A pair of small bearings sits at the bottom of a housing and must be clamped by its outer rings alone. Please design the piece that does it.

Heights count from the upper bearing's face. The outer ring is 15 mm across, and its flat land begins at 12 mm. The housing has an M20 x 1 thread from 1 to 6 mm; above that a 22 mm bore, 36 mm deep, is the only way in for piece and tool. Inside, a spacer of 8.5 mm turns with the shaft up to 6 mm. A hexagon nut, 10 mm across flats, turns just above it.

Bearing widths vary, so allow up to 1 mm of extra travel. Thrust toward this piece reaches 130 N. The piece stays in a clean room without upkeep. We build 60 a year.

The shape follows from what it may touch. A nose of 14.8 mm with a 12.4 mm bore presses only on the outer ring's land. The same bore clears the spacer, and also the nut's corners at 11.5 mm.

The nose is 2 mm long and the threaded collar above it 4 mm, 6 mm in all. The collar then starts 2 mm above the bearing, while the housing's thread goes down to 1 mm, which gives the 1 mm of travel. The nose also gives the threading tool room to run out.

Flats or a hexagon can't be reached down a 22 mm bore, so two 1.6 mm holes in the top take a pin spanner. At 7.8 mm from the axis they leave about 0.8 mm of metal toward both bore and thread.

Nothing in the ring's shape keeps it from working loose, and nobody will retighten it. So it goes in with one drop of low-strength threadlocker, of a grade that cures on passive metals such as stainless steel, on the collar's upper turns. There it stays clear of the bearings, and the small pin holes can still undo it.

It is turned from 303 stainless bar, which cuts freely and needs no plating, then drilled in a jig, tumbled and passivated.

The model, in FreeCAD:

```python
"""Lock ring. It clamps both outer rings against the floor beneath them, and has 1 of travel for their tolerance."""

import FreeCAD as App
import Part
from FreeCAD import Vector

Z = Vector(0, 0, 1)


def both(half, middle=0):
    return (middle - half, middle + half)


BEARING_D = 15
LOCK_RING_D = 20
LOCK_RING_L = 6
LOCK_RING_NOSE = 2
LOCK_RING_BORE = 12.4
LOCK_RING_HOLES = both(7.8)


def drill(shape, points, way, d, depth):
    """Holes in a face that looks along way."""
    return shape.cut([Part.makeCylinder(d / 2, depth, p, way * -1) for p in points])


part = Part.makeCylinder((BEARING_D - 0.2) / 2, LOCK_RING_NOSE)
part = part.fuse(Part.makeCylinder(LOCK_RING_D / 2, LOCK_RING_L - LOCK_RING_NOSE, Vector(0, 0, LOCK_RING_NOSE)))  # its upper turns get a drop of low-strength threadlocker
part = drill(part, [Vector(0, 0, 0)], Z * -1, LOCK_RING_BORE, LOCK_RING_L)
part = drill(part, [Vector(x, 0, LOCK_RING_L) for x in LOCK_RING_HOLES], Z, 1.6, 2)  # for a pin spanner

result = part.removeSplitter()
Part.show(result)
```
